Two lengths of overhead guide rail butt end to end, and crane rollers cross that joint all day. Design the piece that keeps the two ends in line.

Take the joint as datum. Each rail offers a flat top leg, 60 mm wide and 8 mm thick, tapped M8 at 30 and 75 mm from the joint. The holes lie on one line, 26 mm from the leg's free edge. The legs' top faces are free until the first cross ties, whose edges are 220 mm from the joint on both sides. The ties are 40 mm high.

The rollers push sideways with 150 N, and the rails are held 520 mm apart by those ties. The fitter must be able to shift the ends slightly until the running faces are flush. Dry hall; 12 a year.

A flat plate across the joint is enough. It is laser-cut from 8 mm S235, 50 x 200 mm, with four holes at 30 and 75 mm either side of the middle.

The holes are 9 mm for M8 bolts. That leaves half a millimetre all round, so the fitter can set the running faces flush and then tighten.

With the load right at the joint, the bending moment is 150 N x 520 / 4 = 19.5 N m. The two bolts on each side are 45 mm apart and see about 430 N each, which the clamped faces hold by friction. In the plate, 50 mm deep in the direction of the load, the stress is about 6 MPa.

At 50 mm it stays within the 60 mm leg, and at 100 mm each way it ends 120 mm short of the ties, which leaves room for a spanner.

The model, in FreeCAD:

```python
"""Fishplate."""

import FreeCAD as App
import Part
from FreeCAD import Vector

CLEAR = {3: 3.4, 4: 4.5, 5: 5.5, 6: 6.6, 8: 9, 10: 11, 12: 13.5, 14: 16, 16: 17.5, 20: 22}  # clearance holes: ISO 273 medium, except M14, for which it gives 15.5
FISHPLATE, FISHPLATE_BOLTS = (50, 200, 8), (30, 75)
SIDES = (-1, 1)


def both(*values):
    return [side * value for value in values for side in SIDES]


width, length, t = FISHPLATE
plate = Part.makeBox(width, length, t, Vector(-width / 2, -length / 2, 0))
holes = [Part.makeCylinder(CLEAR[8] / 2, t + 2, Vector(0, y, -1)) for y in both(*FISHPLATE_BOLTS)]

result = plate.cut(holes)
Part.show(result)
```
